- Cushion between a quadcopter's battery and its metal deck.
- Datum: the middle of the deck's rear edge; y forward.
- The deck is 35 mm wide and flat. Under the battery it has two windows in its middle, each 25 mm wide, from y 11.5 to 32.5 and from y 36.5 to 57.5. Two screw heads at its tail reach forward to y 6.9.
- A 20 mm wide strap comes up past both sides of the deck, centred at y 37.5, and pulls the battery down.
- The battery weighs up to 220 g and presses with 17 N in a full-throttle climb. It must not slide or chafe on the deck's edges and windows.
- It is changed after every flight, by hand, in dust and dew.
- Needed each year: 300.

Foam protects the battery's soft cells from the deck's edges and grips its wrapping. The pad is cut from self-adhesive sheet, which sticks it to the deck without fasteners and needs no mould.

At 32 mm it is 3 mm narrower than the deck, which leaves 1.5 mm at each side, so the strap does not peel its edges. It is 54 mm long, well over the strap's 20 mm, so the battery is supported on both sides of the pull. Placed from y 7.5, it clears the screw heads and lies flat.

The 17 N spread over 32 x 54 mm is about 10 kPa on the battery. Underneath, the windows leave only about 680 mm² of the pad on metal, so the foam there carries about 25 kPa. The sheet must be closed-cell rubber foam, such as EPDM, of a grade that needs at least 35 kPa to press it in by a quarter; it also soaks up no dew. The thickness is 10 mm, and the corners have a 1 mm radius.

The model, in FreeCAD:

```python
"""Battery pad. Origin: the middle of its underside, which lies at y 34.5 on the deck."""

import FreeCAD as App
import Part
from FreeCAD import Vector

FOAM_W = 32
FOAM_L = 54
FOAM_T = 10
FOAM_R = 1

pad = Part.makeBox(FOAM_W, FOAM_L, FOAM_T, Vector(-FOAM_W / 2, -FOAM_L / 2, 0))
upright = [e for e in pad.Edges if e.BoundBox.ZLength > FOAM_T / 2]
pad = pad.makeFillet(FOAM_R, upright)

result = pad
Part.show(result)
```
